Behind the front opening of a driverless tow vehicle sits a recess of 1.5 mm sheet. Each of its two ends is fixed to an upright support on the base, which is what you are to design. One pattern should serve both ends, 120 pieces a year.

Measured up from the base's top, on the support's middle line:
- at 44 mm, one M4 screw enters from the front through the recess and must find a thread that needs no spanner behind;
- at 16 mm, on the right side only, an M16 charging socket passes through recess and support. Its body needs a 16.5 mm hole, and its nut behind is 19 mm across flats.

The recess lies flat against the support's front face and reaches down to the base. The base is 3 mm steel. Allow for a 100 N tug on the charging cable, fore or aft.

The tug on the cable decides this part, because the recess's thin sheet would flex under it. A flat upright tab of 3 mm S235, laser-cut and welded to the base, takes it: 100 N × 16 mm / 42 mm³ = 38 N/mm² at its foot. The weld runs along the rear of the foot only, as a bead in front would hold the recess off. With a 2 mm throat over the full 28 mm it carries 1600 N mm / 18.7 mm³ = 86 N/mm², still far below the steel's yield point of 235 N/mm².

It is 28 mm wide, so 5.75 mm of metal stays on each side of the 16.5 mm socket hole and the 19 mm nut has a full seat. It is 56 mm high, which leaves 12 mm above the screw's axis. The screw hole is 5.4 mm and takes a pressed-in M4 clinch nut, so the screw goes in from the front with one tool.

Both holes lie on the middle line, so the same piece fits left and right; on the left the larger hole stays empty. The top corners are rounded to 5 mm. It is powder-coated with the frame, with the nut's hole masked.

CAD program (FreeCAD, mm):

```python
"""Niche lug, drawn lying flat: x across, y up from the base's top, z through the sheet.
BASE_TOP, NICHE_SCREW_Z and SOCKET_Z are heights above the floor."""

import FreeCAD as App
import Part
from FreeCAD import Vector

PLATE = 3
CLINCH = {4: (5.4, 7.9, 2), 5: (6.4, 8.7, 2), 6: (8.7, 11, 4)}  # self-clinching nuts: hole, body, height
BASE_TOP = 72
NICHE_SCREW_Z = 116
NICHE_LUG = (28, 56)
SOCKET_Z = 88
SOCKET_HOLE = 16.5

width, height = NICHE_LUG
lug = Part.makeBox(width, height, PLATE, Vector(-width / 2, 0, 0))
top_corners = [
    e for e in lug.Edges
    if e.BoundBox.ZLength > PLATE / 2 and e.CenterOfMass.y > height / 2
]
lug = lug.makeFillet(5, top_corners)

screw_hole = Part.makeCylinder(CLINCH[4][0] / 2, PLATE + 2, Vector(0, NICHE_SCREW_Z - BASE_TOP, -1))
socket_hole = Part.makeCylinder(SOCKET_HOLE / 2, PLATE + 2, Vector(0, SOCKET_Z - BASE_TOP, -1))
lug = lug.cut(screw_hole).cut(socket_hole)

result = lug
Part.show(result)
```
